When a mains plug is in its power module, this strap ties a clip behind the plug to the module's handle, so that a 50 N tug on the cord can't draw it out. The clip has an eye of 1.7 mm bore, with a slit 1.1 mm wide in its side through which the strap is pressed in. The handle has a notch 2 mm wide in a wall 3 mm thick; from the eye's far face to the back of that wall is 33 to 51 mm, depending on the plug. The strap stays on the handle for good, round a bar of 6 x 3.5 mm section. Out of use it must lie tidily. From the case's outer end (x), label wall (y) and floor (z), the bar is at x 11 to 17, y 56.5 to 60, free from z 7.5 to 61; the parked clip's eye is at x 8.3, y 62.7, z 43.2, and the space behind the grip is free from x 3 to 11, and on to x 18 between y 39 and the bar, where the grip is hollow. Office and server-room air; 100,000 a year.

Nylon PA6 in a V0 grade bends often without cracking and can be moulded with its beads on. The strand is 1.5 mm thick, to pass the eye and the notch; 50 N gives 28 MPa in it, which I would still test on moist samples.

Beads of 3.5 mm can't pass the 2 mm notch. Five of them stand 24 to 56 mm from the end, 8 mm apart. A bead's centre rests some 1.5 mm outside the eye or the wall, so the plugs need 36 to 54 mm between beads, and every plug finds a bead with less than 8 mm of slack. One more bead at the very end holds behind the clip's eye.

The other end is a loop 10 mm wide with 1 mm walls. A 2 mm slit at its back lets it spring over the bar. The strand is moulded to its parked shape: along the bar, back under the grip and round to the clip, with bends of 5.5 mm radius. It then returns there by itself instead of dangling.

The part in FreeCAD (millimetres):

```python
"""Cord tether. x counts from the case's inner end: the outer end, from which the brief measures, is at x = 245. y and z are as in the brief."""

import math

import FreeCAD as App
import Part
from FreeCAD import Vector

HEIGHT = 70
DRAFT = 1
HANDLE_FRONT = 262
BAR_BACK = 256
BARS = ((56.5, 60), (67.5, 72))
LOOP_Y, LOOP_Z, LOOP_T, LOOP_SLIT = (54.9, 63.2), (11, 21), 1, 2
STRAND_D, BEAD_D, BEAD_PITCH, BEADS = 1.5, 3.5, 8, 5
CLIP_AT = (256.8, sum(BARS[1]) / 2)
CLIP_Z = (43.2, 60.7)
CLIP_BORE = 11.5
CLIP_T = 1.2
EYE_ANGLE = 64

XY = App.Rotation()
YZ = App.Rotation(Vector(1, 1, 1), 120)  # turns x to y, y to z and z to x


def about(middle, width):
    return middle - width / 2, middle + width / 2


def rectangle(u, v, z, radius=0):
    (u0, u1), (v0, v1) = u, v
    if not radius:
        corners = [Vector(u0, v0, z), Vector(u1, v0, z), Vector(u1, v1, z), Vector(u0, v1, z)]
        return Part.makePolygon(corners + corners[:1])
    centres = [
        Vector(u1 - radius, v1 - radius, z),
        Vector(u0 + radius, v1 - radius, z),
        Vector(u0 + radius, v0 + radius, z),
        Vector(u1 - radius, v0 + radius, z),
    ]
    arcs = [
        Part.makeCircle(radius, centre, Vector(0, 0, 1), 90 * k, 90 * k + 90)
        for k, centre in enumerate(centres)
    ]
    edges = []
    for arc, following in zip(arcs, arcs[1:] + arcs[:1]):
        edges.append(arc)
        edges.append(Part.makeLine(arc.valueAt(arc.LastParameter), following.valueAt(following.FirstParameter)))
    return Part.Wire(edges)


def prism(plane, offset, u, v, depth, draft=0, radius=0):
    grow = -abs(depth) * math.tan(math.radians(draft))
    near = rectangle(u, v, offset, radius)
    far = rectangle(
        (u[0] - grow, u[1] + grow),
        (v[0] - grow, v[1] + grow),
        offset + depth,
        radius + grow if radius else 0,
    )
    solid = Part.makeLoft([near, far], True, True)
    solid.Placement = App.Placement(Vector(), plane)
    return solid


def fillet_polyline(points, radius):
    points = [Vector(*p) for p in points]
    edges, start = [], points[0]
    for a, b, c in zip(points, points[1:], points[2:]):
        u, v = (b - a).normalize(), (c - b).normalize()
        half = u.getAngle(v) / 2
        setback = radius * math.tan(half)
        enter, leave = b - u * setback, b + v * setback
        middle = b + (v - u).normalize() * (radius / math.cos(half) - radius)
        edges.append(Part.makeLine(start, enter))
        edges.append(Part.Arc(enter, middle, leave).toShape())
        start = leave
    edges.append(Part.makeLine(start, points[-1]))
    return edges


def point_along(edges, distance):
    for edge in edges:
        if distance <= edge.Length:
            return edge.valueAt(edge.getParameterByLength(distance))
        distance -= edge.Length
    raise ValueError("distance is beyond the end of the path")


EYE_R = CLIP_BORE / 2 + CLIP_T + STRAND_D / 2 + 0.2
EYE_AT = (
    CLIP_AT[0] - EYE_R * math.cos(math.radians(EYE_ANGLE)),
    CLIP_AT[1] - EYE_R * math.sin(math.radians(EYE_ANGLE)),
)
STRAND_X, STRAND_Y, STRAND_Z = (HANDLE_FRONT - 0.5, EYE_AT[0]), (LOOP_Y[0] + 0.2, 39), (33, 49, 61)  # along the bar, back under the grip, and round behind the bar to the clip


def loop_bore():
    x, y = (BAR_BACK - 0.3, HANDLE_FRONT + 0.3), (LOOP_Y[0] + LOOP_T, LOOP_Y[1] - LOOP_T)
    bore = prism(XY, LOOP_Z[1], x, y, -HEIGHT, -DRAFT / 2, 0.4)
    slit = prism(XY, LOOP_Z[1], (x[0] - 2 * LOOP_T, x[0] + 1), about(sum(y) / 2, LOOP_SLIT), -HEIGHT, -DRAFT / 2)  # the loop is sprung over the bar by this slit
    return bore.fuse(slit)


(front, back), (bar, top), (leave, turn, down), end = STRAND_X, STRAND_Y, STRAND_Z, CLIP_Z[0] - BEAD_D / 2 + 0.2

loop_back, loop_front = (
    prism(YZ, front, LOOP_Y, LOOP_Z, x - front, DRAFT / 2)
    for x in (BAR_BACK - 0.3 - LOOP_T, HANDLE_FRONT + 0.3 + LOOP_T)
)

path = fillet_polyline(
    [
        (back, EYE_AT[1], end),
        (back, EYE_AT[1], down),
        (back, top, down),
        (back, top, turn),
        (front, bar, leave),
        (front, bar, LOOP_Z[1] - 1),
    ],
    radius=5.5,
)
profile = Part.Wire(Part.makeCircle(STRAND_D / 2, Vector(back, EYE_AT[1], end)))
strand = Part.Wire(path).makePipeShell([profile], True, False)

beads = [
    Part.makeSphere(BEAD_D / 2, point_along(path, k * BEAD_PITCH))
    for k in (0, *range(3, 3 + BEADS))
]

result = loop_back.fuse(loop_front).fuse(strand).multiFuse(beads).cut(loop_bore())
Part.show(result)
```
